Please design the spring that makes folding scissors snap open and shut in a pocket knife handle. Datum: the centre of the handle's lower end, x across, y up.

The scissors pivot at (3, 7.5). Their tang has flats 3.8 mm from the pivot and a 4.6 mm round between them. Shut, the flat reaches 6 mm above the pivot. Open, a shoulder pushes up at y = 4.5, between x = -0.8 and -3.4.

Pins of 2.5 mm pass at (3, 82.5) and (-5.9, 37), and one of 2.2 mm at (-7.7, 44.5). The scissor arm beside it is 1.13 mm thick and needs about 0.04 mm of side play. Folded, the scissors' thumb piece reaches x = -3.1 between y = 22 and 30.

Room: to x = -10.5 at the back up to y = 51, to x = -5.1 above y = 55, top at y = 91. Aim for some 40 N on the flat. It gets wet. 50,000 a year.

The spring has to press on a flat, give 0.8 mm as the round passes, and take the thrust of the open scissors.

I blank it from spring-hard 301 stainless strip, which needs stress relief but no hardening, and grind it to 1.17 mm, 0.04 mm over the arm. It is held at the upper pin and rocks on the pin at y = 37. The hole at the 2.2 mm pin is 2.6 mm, so the spring clears that pin as it rocks.

The lower arm tapers from about 4.3 mm near the rocking pin to 2.9 mm near the pad, and the upper arm narrows toward its eye, so both share the bending. The lower arm's inner edge stays more than 2.5 mm clear of the folded thumb piece.

The pad's end face lies at y = 4.5 as the open stop. Free, the pad stands 0.9 mm into the tang; pin play uses part of that. I estimate 44 N at rest, to be tested.

The model, in OpenSCAD:

```openscad
// Scissor backspring. It rocks on the anchor pin, and clears the back pin.

$fn = 96;
arc_steps = 32;  // segments in each rounded corner

thin_spring_t = 1.17;
lower_pin = [3, 7.5];
upper_pin = [3, 82.5];
anchor_pin = [-5.9, 37];
back_pin = [-7.7, 44.5];
pin_d = 2.5;
pin_play = 0.1;
hole_d = pin_d + pin_play;
length = 91;
end_r = 9;
corner_r = 4.5;
top_end = [[4, length, 7], [-4.4, length, corner_r]];
handle = [[9.2, 0, end_r], [10.3, length / 2, 200], [9.5, 83, 14], each top_end, [-4.8, 54.2, 1.5],
          [-10.3, 51.2, corner_r], [-10.35, 31.6, 200], [-9.2, 0, end_r]];
tang_flat = 3.8;
shoulder_x = 3;
kick_x = 6;
scissor_preload = 0.9;
eps = 0.01;

function unit(v) = v / norm(v);
function xy(corner) = [corner[0], corner[1]];

// A closed profile with straight sides and rounded corners, each [x, y, radius].
function outline(corners) =
    let (n = len(corners))
    [for (i = [0 : n - 1])
        let (
            corner = xy(corners[i]),
            r = corners[i][2],
            back = unit(xy(corners[(i + n - 1) % n]) - corner),
            ahead = unit(xy(corners[(i + 1) % n]) - corner),
            half = acos(back * ahead) / 2,
            inward = unit(back + ahead),
            centre = corner + inward * r / sin(half),
            middle = atan2(-inward[1], -inward[0]),
            sweep = sign(cross(ahead, back)) * (180 - 2 * half)
        )
        for (k = [0 : arc_steps])
            let (angle = middle + sweep * (k / arc_steps - 0.5))
            centre + r * [cos(angle), sin(angle)]
    ];

// A flat blank with round holes of one diameter.
module plate(profile, t, holes, d) {
    difference() {
        linear_extrude(t) polygon(profile);
        for (p = holes)
            translate([p[0], p[1], -eps]) cylinder(d = d, h = t + 2 * eps);
    }
}

// The end of a spring as it sits on the lower tang, from the kick round to the handle's back.
function lower_pad(kick) =
    let (face = lower_pin[0] - tang_flat, end = lower_pin[1] - shoulder_x)
    [[face, lower_pin[1] + kick + 0.7, 0.6], [face, end, 0.4], [-7.7, end, 0.8], [-9.4, 8.5, 8], [-10.3, 30, 200]];

// The eye on the upper pin, longer by its slot if it has one, and the arm that leads to it.
function idle_arm(slot = 0) =
    let (foot = 79.6 - slot)
    [top_end[1], top_end[0], [6.3, 87.2, 0.8], [5.9, foot, 2.9], [-2.7, foot, 2], [-2.6, 75, 30], [-1.2, 60, 100]];

full_back = [handle[6], handle[5]];  // the spring is solid round the back pin

// A spring as it is blanked: bowed toward the tang by lower and upper at the heights of those pins,
// and away from it by middle at the height at.
function unloaded(corners, lower, middle, upper = 0, at = back_pin[1]) =
    let (
        a = lower_pin[1],
        b = upper_pin[1],
        chord = function (y) lower + (upper - lower) * (y - a) / (b - a),
        bow = function (y) chord(y) - (middle + chord(at)) * (y - a) * (y - b) / ((at - a) * (at - b))
    )
    outline([for (c = corners) [c[0] + bow(min(c[1], b + shoulder_x)), c[1], c[2]]]);

corners = [each full_back, each idle_arm(), [-0.4, 53, 10], [-3, 42, 10], [-3, 34.5, 3], [-6, 32, 6],
           [-7, 14.5, 2.5], each lower_pad(kick_x)];

plate(unloaded(corners, scissor_preload, 0, at = anchor_pin[1]), thin_spring_t,
      [upper_pin, anchor_pin, back_pin], hole_d);
```
